Sides and back of the compartment for a 5 litre peroxide bottle. Positions in mm: x from the centre line, d behind the cabinet's front, h above the compartment's floor.

- Inside width 310; back at d 248; a roof plate lies on top at h 549.
- Spill tray between the sides, d 51 to 248. Its sill runs forward to d 7 at h 100 and roofs the room behind the control strip.
- Floor studs M5: x ±170, d 120 and 220.
- Left: hinge screws M4 at d 18, h 150, 170, 470, 490, into a bar behind; earth stud M5 for the door at d 58, h 440; the wall itself is earthed through its feet to the bare floor.
- Right: pump motor, pilot 38.1, M4 holes 47.14 square, at d 160, h 380; latch screws M3 at d 53 and 87, h 340; 8 mm sensor at d 21, h 200.
- Back: M8 union at x 140, h 508; 12 mm cable grommet hole at x 120, h 180.
- Both sides: 25 mm cable entry holes at d 32, h 40.
- A control strip 300 wide crosses the front below h 110; the room behind it must be closed at its ends.
- The door can load the upper hinge with 610 N.
- Peroxide splashes. 100 a year.

Splashed peroxide decides the material: 316, powder coated after welding. The feet, the earth stud and the land round it are masked, because powder there would cut the door's earth. One sheet folded into a U gives both sides and the back, so no seam runs up the rear corners where liquid would collect.

I keep the sheet at 1 mm. It is held by the tray below, the roof above and the folds, and the hinge screws pull on the bar behind it rather than on threads in the sheet.

The same blank carries two feet, folded outward to x 181. They put the floor studs outside the wet space, and their 6.6 mm holes let the bay settle over M5 studs. An M5 nut is only 8 mm across flats: it reaches 4 mm from the stud's axis, and the hole's edge can stand 4.1 mm off when the bay sits off centre. So each nut has a washer 5.3 x 15 x 1.2 under it, which reaches 7.5 mm. At the front, two lips turn inward to x 143.5. They lap the control strip's ends by 6.5 mm and close the room behind it. From d 5 to 51 no foot runs, and sides that ended level with the foot's bend would leave 2 mm open above the floor. So they come down to h 0.5 there, with a 2 mm notch beside the foot's bend, and so do the lips from x 151 outward, beside the strip's ends, where they would otherwise leave 6 mm. Behind the strip they stay at h 6, clear of its bend.

The floor itself begins only at d 9, which leaves a hole of 5 x 5.5 mm behind each lip. I have asked the floor's designer for two ears, from x 149 to 156 on each side, that bring it forward to d 5; a slit of 1.5 mm then remains.

All holes are cut in the flat by laser, before folding.

The part in OpenSCAD (millimetres):

```openscad
// Bay wall. Its two lips lap behind the control strip's ends. In the finished part y is d - 300 and z is h; the places named below count z from the ground, which is h + 420.

$fn = 96;

THIN = 1;
SHEET = 2;
CLEAR_3 = 3.4;
CLEAR_4 = 4.5;
CLEAR_6 = 6.6;
BODY_D = 600;
BODY_Z = 420;
FRONT_Y = -BODY_D / 2;
CHANNEL_X = 170;
CHANNEL_STUD_Y = [-180, -80, 180];
DOOR_W = 300;
DOOR_DEPTH = 25;
STILE_D = 15;
HINGE_Z = [600, 920];
HINGE_HOLE_Y = 19;
HINGE_HOLE_Z = [10, 30];
LATCH_Y = FRONT_Y + SHEET + STILE_D;
LATCH_Z = 760;
DOOR_SENSOR_Z = 620;
BAY_W = 310;
BAY_FRONT = FRONT_Y + 5;
BAY_BACK = -52;
BAY_H = 549;
BAY_FOOT = 26;
BAY_LIP = 12;
TRAY_Y = FRONT_Y + 51;  // the tray's front
TRAY_LIFT = 2;          // its underside above the floor
FLOOR_GAP = 0.5;        // under the sides
FOOT_NOTCH = 2;         // beside the foot's bend
STRIP_GAP = 1;          // beside the control strip, which is as wide as the door
SILL_H = 100;
PUMP_Y = -140;
PUMP_Z = 800;
NEMA_PITCH = 47.14;
NEMA_PILOT = 38.1;
HOSE_X = 140;
HOSE_Z = 928;
UNION_THREAD = 8;
SIDES = [-1, 1];

DOOR_AXIS_Y = FRONT_Y - 1;
BAY_SIDE = BAY_W / 2 + THIN;
LIP_FRONT = FRONT_Y + SHEET + THIN / 2;

function arc(centre, r, from, to) =
    let (n = $fn / 4)
    [for (i = [0:n]) let (a = from + (to - from) * i / n) centre + r * [cos(a), sin(a)]];

// The section of a sheet bent once, with its outer corner at the origin
// and legs a along x and b along y; the inside radius is one thickness.
module bent_section(a, b, t = THIN) {
    polygon(concat(
        [[a, 0], [a, t]],
        arc([2 * t, 2 * t], t, 270, 180),
        [[t, b], [0, b]],
        arc([2 * t, 2 * t], 2 * t, 180, 270)
    ));
}

module both_sides() {
    children();
    mirror([1, 0, 0]) children();
}

// The front corner of a side, with its lip turned in.
module lip(back, end, bottom, top) {
    translate([BAY_SIDE, LIP_FRONT, bottom])
        linear_extrude(top - bottom)
            rotate(90) bent_section(back - LIP_FRONT, BAY_SIDE - end);
}

module sheet() {
    translate([0, 0, TRAY_LIFT])
        linear_extrude(BAY_H - TRAY_LIFT)
            both_sides()
                translate([BAY_SIDE, BAY_BACK + THIN])
                    rotate(180) bent_section(BAY_SIDE, BAY_BACK + THIN - BAY_FRONT);
    both_sides() {
        // foot
        translate([BAY_W / 2, BAY_BACK - 8, 0])
            rotate([90, 0, 0])
                linear_extrude(BAY_BACK - 8 - TRAY_Y)
                    bent_section(BAY_FOOT, 10);
        lip(BAY_FRONT + 10, BAY_SIDE - THIN / 2 - BAY_LIP, 3 * SHEET, SILL_H - THIN);
        // side and lip go on down to the floor, past the end of the control strip
        lip(TRAY_Y - FOOT_NOTCH, DOOR_W / 2 + STRIP_GAP, FLOOR_GAP, 3 * SHEET);
    }
}

// Holes through one sheet; z counts from the ground.
module foot_hole(x, y, d) {
    translate([x, y, THIN / 2])
        cylinder(d = d, h = 4 * THIN, center = true);
}

module side_hole(side, y, z, d) {
    translate([side * (BAY_W + THIN) / 2, y, z - BODY_Z])
        rotate([0, 90, 0]) cylinder(d = d, h = 4 * THIN, center = true);
}

module back_hole(x, z, d) {
    translate([x, BAY_BACK + THIN / 2, z - BODY_Z])
        rotate([90, 0, 0]) cylinder(d = d, h = 4 * THIN, center = true);
}

difference() {
    sheet();

    // for M5 studs; a washer 5.3 x 15 x 1.2 lies under each nut
    for (side = SIDES, y = CHANNEL_STUD_Y)
        if (y < BAY_BACK) foot_hole(side * CHANNEL_X, y, CLEAR_6);

    // latch screws
    for (y = [36, 70]) side_hole(1, LATCH_Y + y, LATCH_Z, CLEAR_3);

    // hinge screws
    for (z = HINGE_Z, down = HINGE_HOLE_Z)
        side_hole(-1, DOOR_AXIS_Y + HINGE_HOLE_Y, z - down, CLEAR_4);

    // pump screws and pilot
    for (i = SIDES, j = SIDES)
        side_hole(1, PUMP_Y + i * NEMA_PITCH / 2, PUMP_Z + j * NEMA_PITCH / 2, CLEAR_4);
    side_hole(1, PUMP_Y, PUMP_Z, NEMA_PILOT + 0.4);

    // door sensor
    side_hole(1, FRONT_Y + DOOR_DEPTH - 4, DOOR_SENSOR_Z, 8.5);

    // fascia grommets
    for (side = SIDES) side_hole(side, FRONT_Y + 32, 460, 25);

    // bay grommet
    back_hole(120, 600, 12);

    // hose union
    back_hole(HOSE_X, HOSE_Z, UNION_THREAD + 0.5);

    // earth stud
    side_hole(-1, FRONT_Y + 58, 860, 5);
}
```
